Two of these go on each toy, so 400,000 a year. They put the drive of a 340 g floor toy onto wood, tiles and laminate.

The wheel has a seat 15 mm across and 3.5 mm wide, with a shoulder of 16.4 mm on its inner side and nothing on the outer. The axle runs 9 mm above the floor at about 240 rpm. A tyre carries up to 1.2 N.

When the toy is blocked, the wheels slip and are dragged sideways as the drive unit turns, and the tyre mustn't creep off its seat. It should go on by hand without glue, and leave no marks on the floor.

Grip without glue asks for something elastic. TPE gives that and can be injection moulded in seconds. Vulcanised rubber would need minutes in the mould, which counts at 400,000 a year.

The bore is 14.6 mm, so the tyre stretches by 0.4 mm, or 2.7%, onto its 15 mm seat. That holds it by friction, while a thumb can still push it on from the open side as far as the shoulder.

It is moulded 18 mm across, for an axle 9 mm above the floor, which leaves a wall of 1.7 mm before stretching. On the seat the wall thins only to about 1.68 mm, so the tyre grows to 15 + 2 x 1.68 = 18.4 mm and the axle stands nearly 0.2 mm higher, which does the toy no harm. At 3 mm wide it stays 0.5 mm inside the seat, so no loose edge can catch and roll off when the wheel is dragged sideways.

Twenty-four shallow grooves cross the tread, 0.35 mm deep. They give dust somewhere to go and leave most of the wall whole.

The part in CadQuery (millimetres):

```python
"""Tyre."""

import cadquery as cq

TYRE_D, TYRE_T, TYRE_W, TYRE_STRETCH, TREADS = 18, 1.5, 3.5, 0.4, 24

tyre = (
    cq.Workplane("YZ")
    .circle(TYRE_D / 2)
    .circle((TYRE_D - 2 * TYRE_T - TYRE_STRETCH) / 2)
    .extrude(TYRE_W - 0.5)
)
treads = (
    cq.Workplane("YZ")
    .polarArray(TYRE_D / 2 + 0.25, 180 / TREADS, 360, TREADS)
    .circle(0.6)
    .extrude(TYRE_W - 0.5)
)

result = tyre.cut(treads)
```
